We need the upper cover of a micro servo, which also mounts it and carries its output. Datum: centre of the seam face, 21.5 x 11.8 mm, z up.
- Frame: top face at z 0, opening 22 x 12.2, screws at x ±13.25 needing 1.8 holes.
- Output gear, x -4.85: wheel 9.42 across from z 3.85, top z 7.25; journal 3.96 to z 8.5. A track in its top, radii 1.98 to 3.05, has its floor at z 4.75. A 24° lug, centred on +x, crosses it up to z 6.45 and must stop at ±90°.
- Below it, a 9.52 wheel.
- Gear pin, x 1.05: 1 diameter, top z 8.6. Round it, a 9.42 wheel to z 3.55 and a 3.78 pinion to z 7.25.
- Pegs, 1.1 x 1.6, at (9.4, 4.55) and (-9.4, -4.55). Screws, 1 diameter, reach z 3.5 at the other corners.

Stall is 98 mN·m; the teeth push the output gear toward -x and sideways with 24 N. Make 300,000 yearly.

The bearing and the pin socket set the last gear spacing, so one core forms both, in ABS, which is stable in damp air.

The output runs in a 4.04 mm bore. A bearing in the roof alone would sit above the teeth's push, so a shell follows the journal down into the gear's track to z 4.9. It covers the 156° that face away from the pin. Its ends stand at 102° either side of +x, which stops the 24° lug at 90°. At stall they take 98 / 2.46 = 40 N, or 29 MPa, and they need no undercut.

The side walls are hollowed to about 0.9 mm round the wheels for 0.2 mm of clearance. A small pip over the dome gives the pin socket its depth, and the gate sits there in a dimple.

The ears are 1.2 mm thick with blended roots. Corner holes are 0.8 mm for the screws to form their thread, and 1.13 mm for the pegs.

The part in build123d (millimetres):

```python
"""Top cover. Origin on the upper seam."""

import math
from build123d import *

LENGTH, WIDTH, CORNER_R = 21.5, 11.8, 0.7
UPPER_SEAM = 12.5
SHOULDER = 17.5
TOWER_TOP = 20.8
EDGE_R, BLEND_R, SEAM_BREAK = 0.45, 0.2, 0.1
DRAFT = 0.5
COVER_WALL = 1.1
INSIDE_R = 0.25
THIN = 0.95  # roof of tower and dome
LEAD_IN, LEAD_IN_L = 0.15, 0.3  # taper at the mouths of the holes, across and along
FIT_PLAY = 0.03
PILOT_PLAY = 0.02
END_FLOAT = 0.1
COVER_H = SHOULDER - UPPER_SEAM
CEILING = SHOULDER - COVER_WALL
TOWER_CEILING = TOWER_TOP - THIN
OUTPUT_X = -(LENGTH - WIDTH) / 2
GEAR_CENTRES = 5.9
PIN_X = OUTPUT_X + GEAR_CENTRES
TRAVEL = 90  # to each stop
TOWER_D, DOME_D, TOWER_EDGE_R, CREASE_R = 11.7, 6.0, 0.7, 0.3
COLLAR_D, COLLAR_H = 4.7, 0.2
PIP_D, PIP_H, PIP_EDGE_R = 1.8, 0.8, 0.25
PIP_DIMPLE_D, PIP_DIMPLE_H, GATE_MARK_D = 1.1, 0.1, 0.6
EAR_SPAN, EAR_T, EAR_ROOT_W, EAR_TIP_W, EAR_CORNER_R, EAR_EDGE_R = 30.6, 1.2, 10.3, 8.0, 0.8, 0.25
EAR_PITCH, EAR_HOLE_D = 26.5, 1.8
WHEEL_ROOM_D, DOME_ROOM_D = 9.95, 4.3  # at the upper seam; the walls are hollowed to these
SLEEVE_R, SLEEVE_H, SHELL_H = 2.9, 0.6, 2.45  # the output bearing hangs under the tower's roof
CORNER_INSET = 1.35  # far enough in for ABS to fill round the screw holes
CORNER_X, CORNER_Y = LENGTH / 2 - CORNER_INSET, WIDTH / 2 - CORNER_INSET
SCREW_AT = [(CORNER_X, -CORNER_Y), (-CORNER_X, CORNER_Y)]
PEG_AT = [(CORNER_X, CORNER_Y), (-CORNER_X, -CORNER_Y)]
POST_R = 1.45
PILOT_D = 0.8
PEG_D = 1.1
SHAFT_D = 3.96
JOURNAL_PLAY = 0.08
LUG_ANGLE = 24
PIN_D = 1.0
PIN_TOP = 21.1
UP = (0, 0, 1)
ON_BASE = (Align.CENTER, Align.CENTER, Align.MIN)
HANGING = (Align.CENTER, Align.CENTER, Align.MAX)


def polar(r, degrees):
    return r * math.cos(math.radians(degrees)), r * math.sin(math.radians(degrees))


def level(z):
    return Plane.XY.offset(z)


def from_below(x, y, z):
    return Location((x, y, z), (180, 0, 0))


def lean(height):
    return height * math.tan(math.radians(DRAFT))


def lead_in_hole(d, depth, mouth=LEAD_IN, flare=0.0):
    """A cored hole with a tapered mouth, running down from the origin; flare is its draft."""
    with BuildPart(mode=Mode.PRIVATE) as hole:
        with BuildSketch(Plane.XZ):
            Polygon((0, 0), (0, -depth), (d / 2, -depth), (d / 2 + flare, -mouth * LEAD_IN_L / LEAD_IN), (d / 2 + flare + mouth, 0), align=None)
        revolve(axis=Axis.Z)
    return hole.part


def case_outline(inset=0.0):
    with BuildSketch(mode=Mode.PRIVATE) as outline:
        RectangleRounded(LENGTH - 2 * inset, WIDTH - 2 * inset, CORNER_R - inset)
    return outline.sketch


def case_room(inset, depth, posts):
    """The inside of a case part, rising from its seam: drafted, with rounded corners, less the corner posts."""
    with BuildPart(mode=Mode.PRIVATE) as room:
        with BuildSketch() as plan:
            Rectangle(LENGTH - 2 * inset, WIDTH - 2 * inset)
            with Locations(*posts):
                Circle(POST_R, mode=Mode.SUBTRACT)
            fillet(plan.vertices(), INSIDE_R + 2 * lean(depth))
        extrude(amount=depth)
        draft(room.faces().sort_by(Axis.Z)[1:-1], Plane.XY, DRAFT)
        fillet(room.edges().group_by(Axis.Z)[-1], INSIDE_R * 0.8)
    return room.part


def sector(inner, outer, start, end):
    with BuildSketch(mode=Mode.PRIVATE) as piece:
        with BuildLine():
            Line(polar(inner, start), polar(outer, start))
            CenterArc((0, 0), outer, start, end - start)
            Line(polar(outer, end), polar(inner, end))
            CenterArc((0, 0), inner, start, end - start)
        make_face()
    return piece.sketch


tower_foot = COVER_H - EDGE_R - SEAM_BREAK
tower_top, ceiling, tower_ceiling = TOWER_TOP - UPPER_SEAM, CEILING - UPPER_SEAM, TOWER_CEILING - UPPER_SEAM
root_x = LENGTH / 2 - EAR_EDGE_R
with BuildPart() as cover:
    extrude(case_outline(), COVER_H, taper=DRAFT)
    fillet(cover.edges().group_by(Axis.Z)[-1], EDGE_R)

    # Tower over the output gear and dome over the last pinion, blended into each other and into the shoulder
    with BuildPart() as turret:
        with BuildSketch(level(tower_foot)) as plan:
            for x, d in ((OUTPUT_X, TOWER_D), (PIN_X, DOME_D)):
                with Locations((x, 0)):
                    Circle(d / 2)
            fillet(plan.vertices().filter_by(lambda corner: abs(corner.Y) > CREASE_R), CREASE_R)
        extrude(amount=tower_top - tower_foot)
        draft(turret.faces().sort_by(Axis.Z)[1:-1], level(tower_foot), DRAFT)
        fillet(turret.edges().group_by(Axis.Z)[-1], TOWER_EDGE_R)
    on_shoulder = cover.edges().filter_by(GeomType.CIRCLE).filter_by(level(COVER_H)).filter_by_position(Axis.Z, COVER_H - 0.01, COVER_H + 0.01)
    fillet(on_shoulder.filter_by(lambda edge: edge.radius > CREASE_R), BLEND_R)
    with Locations((OUTPUT_X, 0, tower_top)):
        Cylinder(COLLAR_D / 2, COLLAR_H, align=ON_BASE)
    fillet(cover.edges().group_by(Axis.Z)[-1], COLLAR_H * 0.75)
    with Locations((PIN_X, 0, tower_top)):
        Cylinder(PIP_D / 2, PIP_H, align=ON_BASE)
    pip_foot, pip_rim = cover.edges(Select.LAST).filter_by(GeomType.CIRCLE).sort_by(Axis.Z)
    fillet(pip_rim, PIP_EDGE_R)
    fillet(pip_foot, BLEND_R)
    with Locations((PIN_X, 0, tower_top + PIP_H)):
        Cylinder(PIP_DIMPLE_D / 2, PIP_DIMPLE_H, align=HANGING, mode=Mode.SUBTRACT)
        Cylinder(GATE_MARK_D / 2, PIP_DIMPLE_H, align=HANGING)

    # Mounting ears
    with BuildPart() as ears:
        with BuildSketch() as ear:
            Polygon((root_x, -EAR_ROOT_W / 2), (EAR_SPAN / 2, -EAR_TIP_W / 2), (EAR_SPAN / 2, EAR_TIP_W / 2), (root_x, EAR_ROOT_W / 2), align=None)
            fillet(ear.vertices().group_by(Axis.X)[-1], EAR_CORNER_R)
        extrude(amount=EAR_T)
        draft(ears.faces().sort_by(Axis.Z)[1:-1], Plane.XY, 2 * DRAFT)
        fillet(ears.edges().group_by(Axis.Z)[-1].sort_by(Axis.X)[1:], EAR_EDGE_R)
        mirror(about=Plane.YZ)
    ear_roots = cover.edges().filter_by(Axis.Y).filter_by_position(Axis.Z, EAR_T - 0.01, EAR_T + 0.01).filter_by_position(Axis.X, -LENGTH / 2, LENGTH / 2)
    fillet(ear_roots, BLEND_R)
    with GridLocations(EAR_PITCH, 0, 2, 1):
        Hole(EAR_HOLE_D / 2)

    # Gear room, hollowed for the large wheels
    add(case_room(COVER_WALL, ceiling, SCREW_AT + PEG_AT), mode=Mode.SUBTRACT)
    with Locations((PIN_X, 0)):
        Cone(WHEEL_ROOM_D / 2, WHEEL_ROOM_D / 2 - lean(ceiling), ceiling, align=ON_BASE, mode=Mode.SUBTRACT)
    with BuildPart(mode=Mode.SUBTRACT) as rooms:
        for x, d, turn in ((OUTPUT_X, WHEEL_ROOM_D, 0), (PIN_X, DOME_ROOM_D, 180)):
            with Locations((x, 0)):
                Cone(d / 2, d / 2 - lean(tower_ceiling), tower_ceiling, align=ON_BASE, rotation=(0, 0, turn))
        fillet(rooms.edges().group_by(Axis.Z)[-1], BLEND_R)

    # Output bearing and pin socket; screw pilots and peg holes
    bore = SHAFT_D + JOURNAL_PLAY
    with Locations((OUTPUT_X, 0, tower_ceiling)):
        Cylinder(SLEEVE_R, SLEEVE_H, align=HANGING)
    with Locations(from_below(OUTPUT_X, 0, tower_ceiling - SLEEVE_H)):
        add(lead_in_hole(bore, SLEEVE_H + THIN + COLLAR_H), mode=Mode.SUBTRACT)
    with Locations(from_below(PIN_X, 0, tower_ceiling)):
        add(lead_in_hole(PIN_D + PILOT_PLAY, PIN_TOP + END_FLOAT / 2 - TOWER_CEILING, LEAD_IN / 2), mode=Mode.SUBTRACT)
    for corners, d in ((SCREW_AT, PILOT_D), (PEG_AT, PEG_D + FIT_PLAY)):
        with Locations(*(from_below(x, y, 0) for x, y in corners)):
            add(lead_in_hole(d - 2 * lean(ceiling), ceiling, flare=lean(ceiling)), mode=Mode.SUBTRACT)

    # On the side that the teeth push toward, the bearing goes on as a shell past the middle of the mesh; its ends are the stops for the lug
    stop_face = TRAVEL + LUG_ANGLE / 2
    with BuildSketch(level(tower_ceiling - SHELL_H)):
        with Locations((OUTPUT_X, 0)):
            add(sector(bore / 2, SLEEVE_R, stop_face, 360 - stop_face))
    extrude(amount=SHELL_H, dir=UP)
    with Locations(from_below(OUTPUT_X, 0, tower_ceiling - SHELL_H)):
        add(lead_in_hole(bore, 2 * LEAD_IN_L), mode=Mode.SUBTRACT)

result = cover.part
```
